This gear drives a carriage of 730 kg along a fixed rack. Depths count downward from the reducer's flange face.

- Rack: module 3, pressure angle 20 degrees, hardened, lying from 14.5 to 43.5 mm deep. Its pitch line is 30 mm from the reducer's axis, and the reducer can be shifted to set the backlash.
- Reducer shaft: 20 mm, from a shoulder at 4 mm to its end at 42.5 mm, with a key 6 mm wide that reaches 12.5 mm from the axis. The end has an M6 thread, for a screw with a 30 mm washer.
- A mounting plate surrounds the shaft down to 9.5 mm, with a 60.4 mm hole.
- Tooth force up to 1.2 kN, both ways, some 600 runs a day in stone dust.
- 30 a year.

A pitch radius of 30 mm at module 3 gives 20 teeth, enough to be hobbed without undercut. They measure 66 mm over the tips and can't enter the plate's 60.4 mm hole. So the toothed part is 30 mm long, just over the rack's height, and a 40 mm hub runs on through the hole to the shaft's shoulder.

The whole length is 39.5 mm. That is 1 mm past the shaft's end, so the end screw clamps the pinion against the shoulder and not its washer against the shaft.

At 1.2 kN the tooth root sees 1,200 / (29 x 3 x 0.32) = 43 MPa. Strength is therefore easy, and wear in stone dust decides the material. C45 is turned, hobbed and broached, then the teeth are induction hardened to match the rack. The bore is ground last, so that it runs true after hardening. The keyway clears the key's top by 0.3 mm.

The model, in build123d:

```python
"""Pinion. Involute teeth, pressure angle 20 degrees, on a keyed hub.

z = 0 is the toothed end, 43.5 mm below the reducer's flange face, and z runs up toward the reducer.
"""

import math
from build123d import *

STANDING = (Align.CENTER, Align.CENTER, Align.MIN)
EDGE = 0.5  # the chamfer at the hub's upper end, on its rim and its bore


def pair(half, middle=0):
    return (middle + half, middle - half)


def row(first, pitch, count):
    return [first + pitch * i for i in range(count)]


MODULE, PINION_TEETH, BACKLASH = 3, 20, 0.12  # rack and pinion
TOOTH_PITCH, PINION_R = math.pi * MODULE, MODULE * PINION_TEETH / 2
PLANET_SHAFT = 20
PINION_FACE, PINION_L, PINION_HUB, PINION_KEY_W, PINION_KEY_TO = 30, 39.5, 40, 6, 12.8


def block(xs, ys, zs, mode=Mode.ADD):
    """A block between two values on each axis."""
    with Locations(tuple(sum(span) / 2 for span in (xs, ys, zs))):
        Box(*(abs(b - a) for a, b in (xs, ys, zs)), mode=mode)


base_r, tip_r, root_r = PINION_R * math.cos(math.radians(20)), PINION_R + MODULE, PINION_R - 1.25 * MODULE

def half_angle(r):
    roll = math.acos(base_r / r)
    return (TOOTH_PITCH - BACKLASH) / 4 / PINION_R + math.tan(math.radians(20)) - math.radians(20) - math.tan(roll) + roll

def spot(r, angle):
    return r * math.cos(angle), r * math.sin(angle)

flank = [spot(r, half_angle(r)) for r in row(base_r, (tip_r - base_r) / 6, 7)]
with BuildSketch() as tooth:
    with BuildLine():
        Polyline((0, 0), flank[0])
        Spline(*flank)
        CenterArc((0, 0), tip_r, 0, math.degrees(half_angle(tip_r)))
        mirror(about=Plane.XZ)
    make_face()
with BuildPart() as pinion:
    with BuildSketch():
        Circle(root_r)
        with PolarLocations(0, PINION_TEETH):
            add(tooth.sketch)
    extrude(amount=PINION_FACE)
    Cylinder(PINION_HUB / 2, PINION_L, align=STANDING)
    Hole(PLANET_SHAFT / 2)
    chamfer(pinion.edges().filter_by(GeomType.CIRCLE).group_by(Axis.Z)[-1], EDGE)
    block((0, PINION_KEY_TO), pair(PINION_KEY_W / 2), (0, PINION_L), Mode.SUBTRACT)

result = pinion.part
```
